Needed: a ring that holds the lens of the lamp in a robot's palm. Technicians take it off by hand to reach the lamp's board and screws.

- It stands on the palm's face (datum) and screws over a fixed cup: thread 58 x 1, 4.5 high.
- Lens: a flat acrylic disc, Ø50 x 2, bonded in from behind, with its front at 7.7.
- At least Ø45 of the lens must stay clear for light.
- Parts held by the claw may knock against it, so no sharp edges, and the lens should sit back from the front.
- Yearly need: 100.

The lens should be protected by metal, so the ring reaches 9 mm above the palm and the lens sits 1.3 mm behind its front edge. A lip with a 47 mm opening overlaps the lens by 1.5 mm all round. A knock from the front therefore meets the lip first, and a push on the lens is taken by the glue.

It is turned in 6061. The outside is Ø62, which leaves 2 mm of wall outside the thread. From 6 mm up, the outside slopes in to Ø56 with rounded corners, so that parts slide off it.

Behind the lip a 50.2 mm seat, 2.2 deep, takes the lens with 0.1 mm round it. Below that the bore opens to the thread at a height of 5.5, a millimetre above the cup, so the ring comes down on the palm's face before it can bottom on the cup.

The model, in build123d:

```python
"""Bezel."""

import math
from build123d import *

BREAK = 0.3
PALM_FACE = 197
BEZEL_D, BEZEL_FACE_D, BEZEL_TOP, LENS_CLEAR = 62, 56, 206, 47
LAMP_THREAD = 58
LENS_D = 50
LENS_T = 2
LENS_TOP = 204.7


def outline(*corners, edge=0):
    """A face from corners (x, y), (x, y, "R", radius) or (x, y, "C", chamfer); other square outside corners are broken by edge."""
    points = [Vector(c[0], c[1]) for c in corners]
    hand = sum(a.cross(b).Z for a, b in zip(points, points[1:] + points[:1]))
    runs = []
    for k, (p, corner) in enumerate(zip(points, corners)):
        a, b = points[k - 1] - p, points[(k + 1) % len(points)] - p
        u, v, half = a.normalized(), b.normalized(), math.radians(a.get_angle(b)) / 2
        plain = edge and b.cross(a).Z * hand > 0 and half < 0.9 and p.X > 0 and min(a.length, b.length) > 2 * edge
        kind, size = corner[2:] or ("C", edge if plain else 0)
        back = size / math.tan(half) if kind == "R" else size
        crown = [p + (u + v).normalized() * (size / math.sin(half) - size)] if kind == "R" else []
        runs.append([p + u * back, *crown, p + v * back] if size else [p])
    edges = []
    for run, after in zip(runs, runs[1:] + runs[:1]):
        if len(run) > 1:
            edges.append(Edge.make_three_point_arc(*run) if len(run) == 3 else Edge.make_line(*run))
        edges.append(Edge.make_line(run[-1], after[0]))
    face = Face(Wire(edges))
    return face if face.normal_at().Z > 0 else -face


def half_section(*corners, edge=BREAK):
    """The half section of a turned piece, from (radius, z) corners."""
    return Plane.XZ * outline(*corners, edge=edge)


h, lens_top, seat = BEZEL_TOP - PALM_FACE, LENS_TOP - PALM_FACE, LENS_D / 2 + 0.1
with BuildPart() as bezel:
    revolve(half_section((LAMP_THREAD / 2, 0), (BEZEL_D / 2, 0), (BEZEL_D / 2, h - 3, "R", 1.5), (BEZEL_FACE_D / 2, h, "R", 1.5), (LENS_CLEAR / 2, h), (LENS_CLEAR / 2, lens_top),
                         (seat, lens_top), (seat, lens_top - LENS_T - 0.2), (LAMP_THREAD / 2, lens_top - LENS_T - 0.2)), Axis.Z)

result = bezel.part
```
